Wanted: the blade of a two-bladed folding rotor, 254 mm across, that turns anticlockwise seen from above. It pivots on an upright bush 5.85 mm across, 12.5 mm from the rotor's axis, between washers 12 mm across and 4 mm apart, the lower one sprung by a wave washer; the hub and the cap that hold them are 15 and 16 mm wide there. It swings out by itself as the rotor spins and folds by hand to 135° ahead and 108° back. The rotor gives 29 N at 15,500 rpm at most and about half that in steady loaded hover. Blades meet grass, dust and sun, and are replaced by the user, so the price of a spare matters. 20,000 a year.

A twisted aerofoil at 20,000 a year, sold as a cheap spare, is a moulding. PA6-GF30 gives stiffness and some toughness against grass.

The root is a disc 15 mm across and 4 mm thick with a 6 mm hole, free on its bush. From there the blade reaches 114.5 mm, which makes the 254 mm rotor. It weighs about 4.4 g with its centre 51 mm from the axis, so at 15,500 rpm it pulls with 590 N. The neck, about 11.6 x 3.3 mm, keeps some 34 mm² and sees 17 MPa from that pull; bending by thrust comes on top and has to be tested.

The chord is widest, 21.1 mm (19.5 mm seen from above), 29 mm out from the pivot, and tapers to the tip. The twist falls from about 23° there to 9° near the tip, for a pitch of about 5 inches. The trailing edge is 0.3 mm thick, so that the mould fills.

The part in CadQuery (millimetres):

```python
"""Blade CCW."""

import math
import cadquery as cq

BLADE_X = 12.5
ROOT_D = 15
ROOT_T = 4
BUSH_D = 6
ROTOR_D = 254
BLADE_L = ROTOR_D / 2 - BLADE_X
BLADE_LAND, BLADE_FILL = 0.3, 0.4  # the back is fuller up to a short bevel at the trailing edge, so that the mould fills
BLADE = [(4, 6.1, -6.1, 0, 0, 3.5, 1), (9, 5.7, -5.9, 0.1, -0.5, 3.3, 0.9), (17, 6.3, -9, 1.5, -3.3, 3, 0.35), (29, 7, -12.5, 2.7, -5.4, 2.5, 0),
         (46, 7, -12, 2.7, -4, 2.1, 0), (70, 5.8, -9.5, 2, -1.8, 1.5, 0), (95, 4, -6.6, 1.2, -0.7, 1.05, 0), (109, 2.6, -4.6, 0.9, -0.3, 0.85, 0),
         (BLADE_L, 0.8, -3, 0.6, 0, 0.7, 0)]
AEROFOIL = [(0.015, 0.18, -0.14, 0.2, -0.2), (0.05, 0.38, -0.22, 0.34, -0.34), (0.15, 0.65, -0.26, 0.46, -0.46), (0.3, 0.78, -0.22, 0.5, -0.5),
            (0.5, 0.73, -0.16, 0.5, -0.5), (0.7, 0.52, -0.1, 0.47, -0.47), (0.85, 0.29, -0.05, 0.39, -0.39), (0.95, 0.1, -0.02, 0.28, -0.28), (1, 0, 0, 0.17, -0.17)]

hand = 1

sections = []
for x, lead, trail, high, low, thick, neck in BLADE:
    back, face = [[(way * math.sqrt(s), thick * (neck * rises[k + 2] + (1 - neck) * rises[k]) + way * s * (BLADE_LAND / 2 + fill * (s < 1))) for s, *rises in AEROFOIL]
                  for k, way, fill in ((0, 1, BLADE_FILL * (1 - neck)), (1, -1, 0))]
    round_nose = [*face[::-1], (0, 0), *back]
    skin = [(hand * (lead + u * u * (trail - lead)), high + u * u * (low - high) + rise) for u, rise in round_nose]
    section = cq.Workplane("YZ").workplane(offset=x).spline(skin, parameters=[u for u, rise in round_nose]).close()
    sections.append(section.val())
blade = cq.Solid.makeLoft(sections)

piece = (
    cq.Workplane("XY")
    .circle(ROOT_D / 2)
    .circle(BUSH_D / 2)
    .extrude(ROOT_T / 2, both=True)
    .union(cq.Workplane(obj=blade))
)

result = piece
```
